In a hand-worked pod opener, the crank turns a lever's 60° swing into the stroke of two links. Datum: pivot axis; z = 0 on the pivot bush's upper face; angles anticlockwise from the lever, seen from above.
- Bush: bore 35 mm, down to z −16, flange 47 mm; runs dry.
- Lever: bar 18 × 6 mm, upper face at z −24, two M4 screws 10 mm either side of the axis. A 200 N pull at 225 mm must be held at both ends of the swing.
- Stops: two fixed 10 mm pins on a 30 mm radius, up to z 6.5; at 17° and 197° when open, −43° and 137° when locked.
- Links: on 4 mm pins above, 10 mm radius, at 104° and 284°.
- Detent: hardened track, 10 × 2.8 mm, flush below, 32 mm radius, 47° to 107°.
- Room above the bush: 43 mm radius, 7.5 mm high.
- 100 a year.

Lever, stops, links and detent all meet in this part, so it is one piece: a disc of 80 × 7 mm with a journal below. Both are turned from aluminium 6061-T6 in one chucking, which keeps the thrust face square to the journal. The journal, 34.93 mm, is hard anodised to run in the dry bush.

The stops are two curved slots, 10.5 mm wide. Their ends meet both pins after exactly 60°. A pull of 200 N at 225 mm is 45 N·m, or 45,000 / (2 × 30) = 750 N a pin. On the pin's straight 10 × 5.5 mm that is 14 MPa.

At its lower end the journal has two horns that hold the bar's flanks over 28 × 3 mm, so the M4 screws needn't carry the torque. The pressure there peaks at 6 × 45,000 / (28² × 3) = 115 MPa, just where the horns thin to 1.4 mm, and less at the chamfer. This tight spot is to be tested.

The detent's track lies in a pocket between the two slots.

The model, in FreeCAD:

```python
"""Crank. The disc stands on z = 0 with its journal below; the arm's groove runs along x."""

import math
import FreeCAD as App
import Part
from FreeCAD import Vector

FOOT_H = 12
LEVER_ANGLE = -17
LEVER_SWING = 60
ARM_W = 18
ARM_TOP = FOOT_H - 1.5  # the bar's upper face; ARM_TOP, BRIDGE_Z, BRIDGE_TOP and DISC_Z are heights over the table, and DISC_Z is the bush's upper face
ARM_SCREWS = [(-10, 0), (10, 0)]
BRIDGE_T = 15
BRIDGE_Z = FOOT_H + 5.5
BRIDGE_TOP = BRIDGE_Z + BRIDGE_T
BUSH_BORE = 35
BUSH_WALL = 2
JOURNAL_D = BUSH_BORE - 0.07  # f7 once it is hard anodised
DISC_D, DISC_T = 80, 7
DISC_Z = BRIDGE_TOP + BUSH_WALL
ARM_GROOVE, HORN_L = 3, 28  # the arm is keyed between two horns of the crank's journal
CRANK_R, PAST_CENTRE = 10, 3
STOP_R = 30
STOP_D = 10
STOP_PLAY = 0.25
DETENT_R = 32
TRACK_W, TRACK_T, TRACK_PLAY = 10, 2.8, 0.15  # the detent's ball runs and seats on a hardened track, let into the crank
DOWEL_D = 4
DOWEL_SEAT = 8
CHAMFER = 0.8
EDGE = 0.5
TAPPED = {2.5: 9, 3: 10, 4: 14, 5: 15}  # depth of a blind hole by its thread
RUN = 0.05
DOWEL_GRIP = 0.02


def polar(radius, angle):
    """The point at an angle in degrees on a circle about the origin."""
    a = math.radians(angle)
    return Vector(radius * math.cos(a), radius * math.sin(a), 0)


def slot_arc(radius, start, swing, width):
    """Face of a round-ended slot along an arc about the origin."""
    end, middle = start + swing, start + swing / 2
    inner, outer = radius - width / 2, radius + width / 2
    start_tip = polar(radius, start) - polar(width / 2, start + 90)
    end_tip = polar(radius, end) + polar(width / 2, end + 90)
    arcs = [
        Part.Arc(polar(outer, start), polar(outer, middle), polar(outer, end)),
        Part.Arc(polar(outer, end), end_tip, polar(inner, end)),
        Part.Arc(polar(inner, end), polar(inner, middle), polar(inner, start)),
        Part.Arc(polar(inner, start), start_tip, polar(outer, start)),
    ]
    return Part.Face(Part.Wire([arc.toShape() for arc in arcs]))


def track_plan(width):
    """The way of the detent's ball over the crank."""
    return slot_arc(DETENT_R, 90 - LEVER_ANGLE - LEVER_SWING, LEVER_SWING, width)


groove = DISC_Z - ARM_TOP
short = math.degrees(STOP_PLAY / STOP_R)
bottom = -groove - ARM_GROOVE

disc = Part.makeCylinder(DISC_D / 2, DISC_T)
disc = disc.makeChamfer(EDGE, [e for e in disc.Edges if isinstance(e.Curve, Part.Circle)])
journal = Part.makeCylinder(JOURNAL_D / 2, groove + ARM_GROOVE, Vector(0, 0, bottom))
journal = journal.makeChamfer(CHAMFER, [e for e in journal.Edges if e.BoundBox.ZMax < bottom + 0.01])
crank = disc.fuse(journal).removeSplitter()

width = ARM_W + RUN
crank = crank.cut(Part.makeBox(DISC_D, width, ARM_GROOVE, Vector(-DISC_D / 2, -width / 2, bottom)))
for x in (-HORN_L, HORN_L):  # the horns end in lands
    crank = crank.cut(Part.makeBox(HORN_L, BUSH_BORE, ARM_GROOVE, Vector(x - HORN_L / 2, -BUSH_BORE / 2, bottom)))
for x, y in ARM_SCREWS:
    crank = crank.cut(Part.makeCylinder(4 / 2, TAPPED[4], Vector(x, y, -groove)))  # M4
for start in (0, 180):  # the ends of these slots are the lever's stops
    slot = slot_arc(STOP_R, start - LEVER_ANGLE - LEVER_SWING + short, LEVER_SWING - 2 * short, STOP_D + 2 * STOP_PLAY)
    crank = crank.cut(slot.extrude(Vector(0, 0, DISC_T)))
for turn in (0, 180):
    place = polar(CRANK_R, 90 - PAST_CENTRE - LEVER_ANGLE + turn) + Vector(0, 0, DISC_T - DOWEL_SEAT)
    crank = crank.cut(Part.makeCylinder((DOWEL_D - DOWEL_GRIP) / 2, DOWEL_SEAT, place))
crank = crank.cut(track_plan(TRACK_W + 2 * TRACK_PLAY).extrude(Vector(0, 0, TRACK_T)))

result = crank.removeSplitter()
Part.show(result)
```
